Between the forks of a driverless stacker, a depth camera looks for pallets, and one plate carries it on the lifting carriage. The plate bolts to the flush front faces of two horizontal bars. From the camera's centre, the lower bar spans 255 to 195 mm below and the upper one 75 to 125 mm above. M6 threads lie 58 mm to each side, 220 mm below and 93 mm above. The camera, 112 x 88 mm, is put in from behind into a sheet housing, 156 mm wide and 137 mm high, that is attached to the plate's front. A 15 mm thick lug stands out of the upper bar on the centre line, from 66 mm above the camera's centre upward. Other brackets begin 81 mm to each side. Make 200 a year.

The plate spans a 270 mm gap between the bars and must not shake the camera. It is laser-cut from 4 mm S235 and has one bend.

- It is 154 mm wide, which keeps it 4 mm clear of the brackets on either side, and 362 mm high so that it overlaps both bars.
- The bottom edge is folded forward into a 26 mm ledge, which stiffens that edge across its width. It lies in front of the lower bar and adds nothing over the gap. There the welded housing stiffens the 137 mm that it covers and more than makes up for the camera's opening; the rest is flat sheet, 109 mm of it below the housing. That is enough: even reckoned as flat sheet from bar to bar, with its ends free to tilt, the plate gives only 25 N x 270³ / (48 x 210,000 N/mm² x 821 mm⁴) = 0.06 mm when a jolt of 1 g acts on the plate, housing and camera, at most 2.5 kg.
- An opening of 118 x 92 mm lets the camera through from behind with 2 to 3 mm around it.
- A notch 28 mm wide in the top edge passes the 15 mm lug with 6.5 mm on each side.
- The four screw holes are 7.6 mm for M6, because the bars are welded into the carriage and their threads won't line up exactly.

The housing is welded on, which needs no further screws.

The model, in CadQuery:

```python
"""Camera plate. The origin lies on its back, behind the middle of the camera."""

import cadquery as cq

CLEAR = {3: 3.4, 4: 4.5, 5: 5.5, 6: 6.6, 8: 9, 10: 11, 16: 17}  # clearance holes
CAMERA_Z = 955
PANEL_W, PANEL_Z, PANEL_T, PANEL_LEDGE, PANEL_NOTCH = 154, (700, 1062), 4, 26, (28, 1016)  # the camera plate
PANEL_SCREW_X, PANEL_SCREW_Z, PANEL_WAY = 58, (735, 1048), (118, 92)
SIDES = (-1, 1)


low, high = PANEL_Z[0] - CAMERA_Z, PANEL_Z[1] - CAMERA_Z

# The bent sheet: an upright plate with a ledge at its foot
part = (
    cq.Workplane("YZ")
    .polyline([
        (-PANEL_LEDGE, low),
        (0, low),
        (0, high),
        (-PANEL_T, high),
        (-PANEL_T, low + PANEL_T),
        (-PANEL_LEDGE, low + PANEL_T),
    ])
    .close()
    .extrude(PANEL_W / 2, both=True)
)
part = part.edges("|X and >Y and <Z").fillet(2 * PANEL_T)
part = part.edges(cq.selectors.NearestToPointSelector((0, -PANEL_T, low + PANEL_T))).fillet(PANEL_T)

# The notch, open at the top
notch_z = PANEL_NOTCH[1] - CAMERA_Z
notch = (
    cq.Workplane("XZ")
    .center(0, (notch_z + 2 * high) / 2)
    .rect(PANEL_NOTCH[0], 2 * high - notch_z)
    .extrude(PANEL_T)
    .edges("|Y")
    .fillet(4)
)

# The way through for the camera
way = cq.Workplane("XZ").rect(*PANEL_WAY).extrude(PANEL_T).edges("|Y").fillet(4)

# The screw holes
screws = (
    cq.Workplane("XZ")
    .pushPoints([(s * PANEL_SCREW_X, z - CAMERA_Z) for s in SIDES for z in PANEL_SCREW_Z])
    .circle((CLEAR[6] + 1) / 2)
    .extrude(PANEL_T)
)

result = part.cut(notch).cut(way).cut(screws)
```
